- Closes the filling mouth of a disinfectant tank on a robot, against splashes and vapour. The tank vents elsewhere, so there is no pressure.
- Mouth: a round bore of 27 mm in the flat floor of a well. It narrows by about 0.15 mm in radius over the first 10 mm.
- The well is an oval, about 46 mm wide at its floor. A closed flap lies 24 mm above that floor.
- Pulled and pushed by hand, often with gloves, at every filling.
- Liquids: hypochlorous acid or 1.5% hydrogen peroxide.
- 300 a year, plus spares.

A soft plug that seals by its own squeeze needs no thread and no separate ring. Silicone withstands both liquids, and compression moulding suits so small a piece at this number.

The plug's skirt is 28 mm across in the 27 mm bore, so it is squeezed by 0.5 to 0.6 mm all round. It is 10 mm long and hollow, with a wall of about 3 mm, and gives way easily. Its tip tapers to 25.8 mm and finds the bore by itself.

A flat head, 37 mm across and 2.5 mm thick, rests on the well's floor and stops the plug from going in too far. It leaves more than 4 mm to the well's sides.

For gloved fingers there is an upright grip, 20 mm long, 4 mm thick and 14 mm high. The plug then stands 16.5 mm high, 7.5 mm below the closed flap.

CAD program (OpenSCAD, mm):

```openscad
// Filler plug.

$fn = 96;

WALL = 2.5;  // thickness of the head
FILLER_MOUTH = 27;

GRIP = [20, 4];
GRIP_HEIGHT = 14;
GRIP_TAPER = 2;  // degrees per side
SINK = 1;  // depth of the grip's root in the head

r = FILLER_MOUTH / 2;

// Upright oval that narrows by taper degrees, size taken at z = 0,
// with its root carried on below by sink
module tapered_oval(size, height, taper, sink) {
    end_r = size[1] / 2;
    hull()
        for (side = [-1, 1])
            translate([side * (size[0] / 2 - end_r), 0, -sink])
                cylinder(
                    h = height + sink,
                    r1 = end_r + sink * tan(taper),
                    r2 = end_r - height * tan(taper)
                );
}

module plug() {
    rotate_extrude()
        polygon([
            [0, 0],
            [r - 2.5, 0],
            [r - 2.7, -10],
            [r - 0.6, -10],
            [r + 0.5, -8],
            [r + 0.5, 0],
            [r + 5, 0],
            [r + 5, WALL],
            [0, WALL]
        ]);

    // grip
    translate([0, 0, WALL])
        tapered_oval(GRIP, GRIP_HEIGHT, GRIP_TAPER, SINK);
}

plug();
```
